A drone's autopilot, 44 x 94 x 24 mm and 75 g, has to be kept from the shaking of eight motors. It is taped to this tray, which rides on four soft rubber balls at (±30, ±47) from its centre. Each ball buttons in with a neck 7 mm across and 2 mm long, under a lip 9.4 mm across. Posts 9 mm thick stand at (±46, ±25), and the tray must not touch them as it sways. It sits under a canopy, close to radios and a compass. Sixty are needed each year.

The balls' necks take a plate 2 mm thick, so that is the thickness. Phenolic laminate is stiff enough for 75 g, and it neither disturbs the compass nor shields the radios.

The tray is 76 x 110 mm. This leaves 3.5 mm to the posts on each side for swaying, and 4.5 mm of material round each 7 mm hole, so that the edge doesn't break when a ball is pulled through. The corners are rounded to 8 mm, concentric with the holes.

Between the balls' lips the autopilot has about 3 mm to spare on each side, so it lies flat on its tape. The outline and four holes are laser cut in one pass, with nothing to bend; the charred edges are then brushed clean.

CAD program (CadQuery, mm):

```python
"""Autopilot tray."""

import cadquery as cq

TRAY = (76, 110)
TRAY_T = 2
DAMPER_NECK = 7
DAMPERS = [(x, y) for x in (-30, 30) for y in (-47, 47)]

result = (
    cq.Workplane("XY")
    .box(*TRAY, TRAY_T, centered=(True, True, False))
    .edges("|Z")
    .fillet(8)
    .faces(">Z")
    .workplane(origin=(0, 0, TRAY_T))
    .pushPoints(DAMPERS)
    .hole(DAMPER_NECK)
)
```
